Warm air in an incubator is driven up a vertical duct, 132 mm by 580 mm inside. Design the shelf across it that carries two axial fans and keeps air from slipping back past them. It is welded to the duct's four steel walls. One long wall is open over its middle 504 mm, where a removable baffle covers it from outside, 3 mm clear of the shelf's edge. Each fan is 120 mm square, 25 mm thick and weighs 170 g, with a 115.6 mm air passage and four M4 x 30 screws on a 105 mm square. The screws go in from above, and nobody can hold a nut underneath. Some 90 mm above the shelf lies a heater whose fins are 280 mm long, centred along the duct; all the fans' air should meet them. The air reaches 60 °C and may be damp. Production is 400 shelves a year.

The shelf fills the duct's section but for a 3 mm slit along the removable baffle, so nearly all the air passes through the fans. Each has a 115.6 mm hole, the same as its own passage, so no edge stands in the flow.

The fans sit 75 mm either side of the middle. That leaves 30 mm between their frames, and the outer edge of each air passage comes to 133 mm from the middle, inside the fins' 140.

With no room for nuts, the eight screws thread into the shelf itself. That sets the thickness: 4.76 mm takes the last 5 mm of an M4 x 30 after the 25 mm fan. The fans' weight alone would need far less. The narrowest metal, between a fan hole and the long wall, is 8 mm. It is laser-cut S235, which welds to the duct; it is then powder-coated against damp.

The model, in build123d:

```python
"""Fan shelf."""

from math import sqrt
from build123d import *

SIDES = (-1, 1)
THICK = 3.04
TAPPED_T = 4.76
CX = -140
CHAMBER_W = 850
CHAMBER_D = 580
RIGHT = CX + CHAMBER_W / 2
DUCT_END = 420
FAN_Y, FAN_PITCH, FAN_BORE = 75, 105, 115.6


def circle_of(pcd):
    return [(x * pcd / sqrt(8), y * pcd / sqrt(8)) for x in SIDES for y in SIDES]


def holes(d, points):
    with Locations(*points):
        Circle(d / 2, mode=Mode.SUBTRACT)


def slab(face, t):
    with BuildPart() as part:
        extrude(face, amount=t, dir=(0, 0, 1), clean=False)
    return part.part


with BuildSketch() as plan:
    Rectangle(DUCT_END - RIGHT - THICK, CHAMBER_D)
    holes(FAN_BORE, [(0, s * FAN_Y) for s in SIDES])
    holes(4, [(x, y + s * FAN_Y) for s in SIDES for x, y in circle_of(FAN_PITCH * sqrt(2))])

result = slab(plan.sketch, TAPPED_T)
```
